- Job: carry a live copper rod through the earthed wall of a vacuum chamber, insulated and sealed. One per machine, 60 machines a year.
- Datum: outer face of the wall, z outward.
- Wall: 25 thick, hole 32. A 40 x 3 sealing ring lies in a groove in its outer face, 40 to 48 across.
- Rod: 18 diameter, with a collar of 36, 32 across its two flats, whose inner face stands at z = 12. A 22 x 2.5 ring is to seal under the collar.
- Inside, a ceramic cup stands on the wall at z = -25 and shields this part from the plasma.
- Room: a 60 mm hole in an earthed case round the outer end. The case is 2 mm sheet and lies on the wall, from z = 0 to 2.
- Load: springs pull the collar inward with a steady 830 N.
- Electrical: up to 16 A at 13.56 MHz. The wall stays below 60 °C; the live parts may reach about 100 °C.

The part has to insulate at 13.56 MHz and give two seals a smooth face. PTFE loses little power at that frequency and stands 100 °C. Plasma would attack it, but the ceramic cup keeps that away. At this number it is turned from rod, the seal groove included.

PTFE creeps, so the pressure must stay low. The collar rests on about 450 mm² beside the groove: 830/450 = 1.8 MPa.

The flange is 56 across and 12 thick. From the collar's edge, a spark would have to creep 10 mm over the face, then jump 10 mm from the flange's outer corner to the edge of the earthed case. That is 20 mm in all; to the wall, down the rim, it is 22 mm. The spigot, 31.7 outside and 18.2 inside, fills the hole round the rod. It ends 0.5 mm short of the wall's inner face, so the ceramic cup stands on metal and not on soft plastic.

The groove under the collar is 1.9 deep and squeezes the 2.5 mm ring by 24%.

The model, in CadQuery:

```python
"""Feedthrough insulator."""

import cadquery as cq

WALL = 25
FEED_HOLE = 32
FEED_ROD = 18
FEED_FLANGE = 12
FEED_FLANGE_D = 56
FEED_BORE = FEED_ROD + 0.2
ROD_GROOVE = (22, 3.3, 1.9)


def groove(bore, width, depth, height):
    """The groove of a face seal."""
    return (
        cq.Workplane("XY", origin=(0, 0, height))
        .circle(bore / 2 + width)
        .circle(bore / 2)
        .extrude(-depth)
    )


bore, spigot, rim = FEED_BORE / 2, FEED_HOLE / 2 - 0.15, FEED_FLANGE_D / 2
insulator = (
    cq.Workplane("XZ")
    .polyline([
        (bore, 0.5 - WALL),
        (spigot - 1, 0.5 - WALL),
        (spigot, 1.5 - WALL),
        (spigot, 0),
        (rim, 0),
        (rim, FEED_FLANGE),
        (bore, FEED_FLANGE),
    ])
    .close()
    .revolve(360, (0, 0, 0), (0, 1, 0))
    .cut(groove(*ROD_GROOVE, FEED_FLANGE))
)

result = insulator
```
